Driving sprocket for a robot's track drive: an 08B-1 chain (12.7 mm pitch) to a wheel with 19 teeth. The shaft turns at 300 rpm and the wheel should turn at 230 to 245 rpm. Torque is 60 N m, 90 N m at peak, in both directions.

Datum is the outer face of the shaft's ball bearing, distances outward. The bearing's inner ring is 32 mm across; only that ring may be touched. A circlip in front of the outer ring leaves 41 mm free. The shaft is 25 mm and ends at 29 mm, with a key 8 x 7 x 20 flush with its end and an M10 thread in its centre, for a bolt with a washer 30 mm across and 4 mm thick. The chain's middle must run at 26.5 mm.

The chain is greased but gritty. The sprocket should come off from outside. We need 120 a year, two per robot.

Fifteen teeth give 300 × 15 / 19 = 237 rpm; 14 or 16 fall outside the range. The pitch circle is then 61.1 mm, and the peak chain pull 90 / 0.0305 = 2.9 kN.

The hub reaches in to the bearing, so the end bolt can clamp everything against the inner ring. Its first 3 mm are turned down to 31 mm to stay on that ring; then it widens to 38 mm, which leaves 3.2 mm of wall over the keyway. The keyway is broached right through and slits the thin collar, which carries only thrust. The outer face stands at 30.1 mm, 1.1 mm beyond the shaft, so the washer presses on the pinion and not on the shaft.

The teeth are 7.2 mm wide, with bevelled flanks to lead the chain on. The blank is turned in C45, which can be induction-hardened after the teeth are milled, against grit. The bore is 25.04 mm, a slip fit, so the pinion pulls off by hand.

The model, in FreeCAD:

```python
"""Chain pinion. z runs outward from the middle of the robot's track; the bearing's outer face, the brief's datum, is at z = 53."""

from math import acos, atan2, cos, degrees, hypot, pi, radians, sin

import FreeCAD as App
import Part
from FreeCAD import Vector

LEAD_IN = 0.5
SLIP = 0.04
BEARINGS = {"7202": (15, 35, 11, 22.2), "6005": (25, 47, 12, 32), "6204": (20, 47, 14, 28.6), "61916": (80, 110, 16, 89.8)}  # all sealed, 2RS: bore, outside, width, inner ring


def polar(r, angle, about=(0, 0)):
    return about[0] + r * cos(radians(angle)), about[1] + r * sin(radians(angle))


CHAIN_PITCH = 12.7
PINION_TEETH = 15
TOOTH_W, TOOTH_TIP, TOOTH_SEAT, TOOTH_FLANK, TOOTH_RELIEF, CHAIN_HUB_D = 7.2, 2.5, 4.4, 20, (4, 1.2), 38  # ISO 606
OUTER_SPAN, TONGUE_T = 64, 8  # from the track's middle to the outer plate; thickness of a third plate, inside the outer one
HOUSING_SPAN = OUTER_SPAN - TONGUE_T
CUP_L = 15
OUTER_SEAT, HOUSING_SEAT = (span - CUP_L + BEARINGS["6005"][2] for span in (OUTER_SPAN, HOUSING_SPAN))  # the bearings' outer faces
SHAFT_D = 25
KEY_W = 8
CHAIN_AT = OUTER_SEAT + 18.5


def half_section(*corners):
    """Half the section of a round piece, in XZ, through corners (r, z) or (r, z, chamfer)."""
    ends = [Vector(corner[0], 0, corner[1]) for corner in corners]
    points = []
    for k, corner in enumerate(corners):
        here = ends[k]
        neighbours = [ends[(k + step) % len(ends)] for step in (-1, 1)]
        points += [here + (n - here).normalize() * corner[2] for n in neighbours] if len(corner) > 2 else [here]
    return Part.Face(Part.makePolygon(points + points[:1]))


def hub_keyway(width, to, low, high):
    return Part.makeBox(to, width, high - low, Vector(0, -width / 2, low))


KEYWAY_TO = SHAFT_D / 2 + 3.3  # DIN 6885


def pitch_radius(teeth):
    return CHAIN_PITCH / 2 / sin(pi / teeth)


def chain_teeth(teeth):
    """ISO 606: a roller seat on +x, and flanks that run on from it to the tips."""
    pitch, seating = pitch_radius(teeth), 180 - (130 - 90 / teeth) / 2
    foot, centre = (polar(r, seating, (pitch, 0)) for r in (TOOTH_SEAT, TOOTH_SEAT + TOOTH_FLANK))
    reach, tip_r = hypot(*centre), pitch + TOOTH_TIP
    tip = polar(tip_r, degrees(atan2(centre[1], centre[0]) - acos((reach**2 + tip_r**2 - TOOTH_FLANK**2) / (2 * reach * tip_r))))
    middle = polar(TOOTH_FLANK, degrees(atan2(foot[1] + tip[1] - 2 * centre[1], foot[0] + tip[0] - 2 * centre[0])), centre)
    next_tip = polar(tip_r, 360 / teeth - degrees(atan2(tip[1], tip[0])))
    upper = [Vector(x, y, 0) for x, y in (foot, middle, tip)]
    lower = [Vector(x, -y, 0) for x, y in (tip, middle, foot)]
    gap = [
        Part.Arc(*lower).toShape(),
        Part.Arc(lower[-1], Vector(pitch - TOOTH_SEAT, 0, 0), upper[0]).toShape(),
        Part.Arc(*upper).toShape(),
        Part.LineSegment(upper[-1], Vector(next_tip[0], next_tip[1], 0)).toShape(),
    ]
    return Part.Face(Part.Wire([edge.rotated(Vector(0, 0, 0), Vector(0, 0, 1), k * 360 / teeth) for k in range(teeth) for edge in gap]))


def chain_sprocket_blank(teeth, seat):
    """Its hub reaches in to the bearing's inner ring at seat."""
    bore, tip, hub, half, (depth, relief) = (SHAFT_D + SLIP) / 2, pitch_radius(teeth) + TOOTH_TIP + 0.3, CHAIN_HUB_D / 2, TOOTH_W / 2, TOOTH_RELIEF
    return half_section((bore, seat, LEAD_IN), (15.5, seat, LEAD_IN), (15.5, seat + 3), (hub, seat + 3, LEAD_IN), (hub, CHAIN_AT - half), (tip - depth, CHAIN_AT - half), (tip, CHAIN_AT - half + relief),
                        (tip, CHAIN_AT + half - relief), (tip - depth, CHAIN_AT + half), (bore, CHAIN_AT + half, LEAD_IN))


teeth = PINION_TEETH
seat = HOUSING_SEAT

part = chain_sprocket_blank(teeth, seat).revolve(Vector(0, 0, 0), Vector(0, 0, 1), 360)
part = part.common(chain_teeth(teeth).extrude(Vector(0, 0, 2 * CHAIN_AT)))
part = part.cut(hub_keyway(KEY_W, KEYWAY_TO, seat, CHAIN_AT + TOOTH_W))

result = part
Part.show(result)
```
